- Hollow motor shaft for a compact robot joint; two joints per machine, 200 a year.
- Datum: front end; distances run to the rear.
- 0 to 11 mm: reducer input, bore 15 with a flat 6.5 from the axis.
- 13 to 18 and 40 to 45 mm: ball bearings 17 x 26 x 5.
- 20 to 36 mm: motor rotor, bore 20, bonded.
- 48 to 60.5 mm: brake hub, same keyed bore as the reducer input.
- 60.7 to 64.7 mm: encoder ring, bore 14, slipped on by hand after the bearings are in; no fitting force may pass through them.
- A 6 mm sensor rod, turning independently, runs through the whole shaft.
- Peak torque 0.6 Nm, up to 250 rpm, both directions.
- Sealed housing, -20 to +45 °C.

Six parts must end up at fixed places, so each gets a shoulder to stop on. The diameters fall from a 23 mm collar toward both ends, and everything slides on from its own side.

The shaft is turned from 303 stainless, which cuts freely and doesn't rust, and drilled through at 8 mm. That leaves 1 mm round the sensor rod. It is 65 mm long. The rotor stops on the collar; the bearings stop on 19.4 mm shoulders, low enough to touch only their inner rings.

The 15 mm ends have milled flats, so reducer and brake are driven by shape and their torque doesn't depend on adhesive. The reducer input still needs it to stay in place: its shoulder stops it only toward the rear, and the gear's thrust acts both ways. It is therefore bonded on with retaining compound; the brake hub is kept on by the encoder ring behind it. Torque is no problem: in a 15 / 8 mm tube, 0.6 Nm gives about 1 MPa of shear. The sizes come from the bores of the neighbours.

The encoder's seat is turned 0.04 mm under its 14 mm bore. The ring slips on by hand and is held by retaining compound.

CAD program (OpenSCAD, mm):

```openscad
// Rotor shaft. Its front end, the datum, lies at z = -15, and its rear end at z = -80.

$fn = 96;
eps = 0.01;

SLIP = 0.04;
TIGHT = 0.02;
BEARING_FIT = 0.01;
LEAD_IN = 0.5;
WEB_Z = [-55, -62];
ROTOR_BORE = 20;
WAVE_Z = [-15, -26];
FRONT_BEARING_Z = -33;
HUB_Z = [-63, -75.5];
MAGNET_Z = [-75.7, -81.5];
DRIVE_END = 15;
DRIVE_FLAT = 6.5;

BEARING_R = 8.5 + BEARING_FIT / 2;
END_R = DRIVE_END / 2 - TIGHT;
MAGNET_R = 7 - SLIP / 2;
SHOULDER_R = 9.7;

// (radius, z)
ROTOR_SHAFT_PROFILE = [
    [4, WAVE_Z[0]],
    [END_R - LEAD_IN, WAVE_Z[0]],
    [END_R, WAVE_Z[0] - LEAD_IN],
    [END_R, WAVE_Z[1]],
    [BEARING_R - 0.3, WAVE_Z[1]],
    [BEARING_R, WAVE_Z[1] - 0.3],
    [BEARING_R, FRONT_BEARING_Z],
    [SHOULDER_R, FRONT_BEARING_Z],
    [ROTOR_BORE / 2 - 0.025, FRONT_BEARING_Z - 1],
    [ROTOR_BORE / 2 - 0.025, -51],
    [11.5, -51],
    [11.5, -53.5],
    [SHOULDER_R, -53.5],
    [SHOULDER_R, WEB_Z[0]],
    [BEARING_R, WEB_Z[0]],
    [BEARING_R, HUB_Z[0] + 0.3],
    [BEARING_R - 0.3, HUB_Z[0]],
    [END_R, HUB_Z[0]],
    [END_R, MAGNET_Z[0]],
    [MAGNET_R, MAGNET_Z[0]],
    [MAGNET_R, -79.7],
    [MAGNET_R - 0.3, -80],
    [4, -80]
];
SHAFT_FLATS = [[WAVE_Z[0] + eps, WAVE_Z[1]], [HUB_Z[0], -80 - eps]];

module block(x0, x1, y0, y1, z0, z1) {
    translate([min(x0, x1), min(y0, y1), min(z0, z1)])
        cube([abs(x1 - x0), abs(y1 - y0), abs(z1 - z0)]);
}

module shaft() {
    difference() {
        rotate_extrude() polygon(ROTOR_SHAFT_PROFILE);
        for (z = SHAFT_FLATS)
            block(-DRIVE_END, DRIVE_END, DRIVE_FLAT - TIGHT, DRIVE_END, z[0], z[1]);
    }
}

shaft();
```
